Electrical contact to the back of a 14 mm quartz crystal, which it also holds on its seat. Datum: the crystal's rear face, z = 0, on its centre.

- It hangs from a ceramic cap: flat ceiling at z = 1.1, inside a skirt of 12.7 mm bore that ends at z = 0.3.
- A hollow rivet with a 2.0 mm shank clamps it to that ceiling with a rolled head, 3.2 mm across and 0.25 high.
- Below the skirt the surrounding wall, 14.2 mm across, is earthed. This part is live.
- The crystal vibrates over its middle 8 mm, which must stay untouched.
- Push: about half a newton in all, even round the crystal.
- Signal in milliwatts; whole signal path under 1 ohm.
- Vacuum, bake at 130 °C.
- 1,200 a year.

Three points press a disc evenly without rocking, so the spring has three fingers at 120°. They drop 1.04 mm from the ceiling and touch at 5.3 to 5.9 mm radius, outside the vibrating middle. Their tips stay 0.4 mm inside the skirt and 1.1 mm from the earthed wall.

Half a newton over such short fingers calls for thin stock: 0.06 mm beryllium copper, 2 mm wide, bought hard. Bent about 8° past this working shape, each finger gives an estimated 0.16 N.

The 4.2 mm hub is wider than the rivet's head, so the head clamps flat metal all round. The 2.1 mm hole slips over the shank. Laser cutting needs no tool at 1,200 a year; the bends have a 0.5 mm radius, and gold plating keeps the contact low in resistance.

CAD program (CadQuery, mm):

```python
"""Crystal spring. Here z = 0 is the middle of the hub's thickness, 1.07 mm above the crystal's rear face."""

import cadquery as cq

LEAF_R = 0.5  # bend radius of the leaf springs
CRYSTAL_T = 0.3
HOLDER_FLOOR = 1.1
LEDGE_Z = 1.7
SKIRT_H = 0.8
CONTACT_T, CONTACT_W, CONTACT_HUB, CONTACT_HOLE, CONTACT_FINGERS = 0.06, 2, 4.2, 2.1, 3
CONTACT_DROP = LEDGE_Z + SKIRT_H - HOLDER_FLOOR - CRYSTAL_T - CONTACT_T
CONTACT_PATH = [(0, 0), (2.4, 0), (5.3, -CONTACT_DROP), (5.9, -CONTACT_DROP)]


def leaf(path, thickness, width):
    """A bent strip whose middle follows a path of (x, z)."""
    middle = cq.Wire.makePolygon([cq.Vector(x, 0, z) for x, z in path])
    middle = middle.fillet(LEAF_R + thickness / 2)
    return cq.Workplane("YZ").rect(width, thickness).sweep(middle)


path = CONTACT_PATH
thickness = CONTACT_T
width = CONTACT_W
count = CONTACT_FINGERS
hub = CONTACT_HUB
hole = CONTACT_HOLE

spring = cq.Workplane("XY").circle(hub / 2).extrude(thickness / 2, both=True)
finger = leaf(path, thickness, width)
for i in range(count):
    spring = spring.union(finger.rotate((0, 0, 0), (0, 0, 1), i * 360 / count))
spring = spring.cut(cq.Workplane("XY").circle(hole / 2).extrude(thickness, both=True))

result = spring
```
